Keep a 22 mm stainless cross bar from turning when the gripper arm fixed to it is pulled: the twist reaches 76 N m. The bar ends against the inner face of an 18 mm polyethylene skid, where a 12 mm steel peg, 20 mm long, can enter the skid 11 mm behind and 48 mm above the bar's axis; the peg's hole there is blind, 12.5 mm deep. It works in sea water under a vehicle of which 120 are built a year.

The peg lies √(11² + 48²) = 49 mm from the bar's axis, so it carries 76,000 / 49 = 1,550 N. The polyethylene is the weakest link. With 12 mm of the peg in the skid it sees 1,550 / (12 x 12) = 11 MPa on average, and more at the hole's mouth, which a pull test has to prove.

That leaves 8 mm of the 20 mm peg for the lever, which sets the plate's thickness. Lying flat against the skid, it adds no bending to the peg beyond its own thickness.

The plate is laser cut from 316, the bar's steel, and welded to it. A round cut-out of 11 mm radius fits the bar. At the bar the lever is 22 mm wide and sees about 94 MPa in bending. It ends in a 10 mm radius round the peg's hole, which is reamed so that the peg sits without play before it is welded.

The model, in CadQuery:

```python
"""Bar lever. The origin lies on the bar's axis at the skid's face; x runs to the peg, and z along the bar, away from the skid.

BAR_X, BAR_Z, PEG_X and PEG_Z are places on the vehicle, x aft and z up; the lever sits on the first of three bars.
"""

import math
import cadquery as cq

BAR_R = 11
BAR_X = (-25, 259, 429)
BAR_Z = 104
LEVER_T = 8
LEVER_END_R = 10
PEG_X = -14
PEG_Z = 152
PEG_D = 12

LEVER_L = math.hypot(PEG_X - BAR_X[0], PEG_Z - BAR_Z)

bar = cq.Workplane("XY").circle(BAR_R).extrude(LEVER_T)

result = (
    cq.Workplane("XY")
    .moveTo(5, -BAR_R)
    .lineTo(LEVER_L, -LEVER_END_R)
    .threePointArc((LEVER_L + LEVER_END_R, 0), (LEVER_L, LEVER_END_R))
    .lineTo(5, BAR_R)
    .close()
    .extrude(LEVER_T)
    .cut(bar)
    .faces(">Z")
    .workplane(origin=(LEVER_L, 0, LEVER_T))
    .hole(PEG_D)
)
```
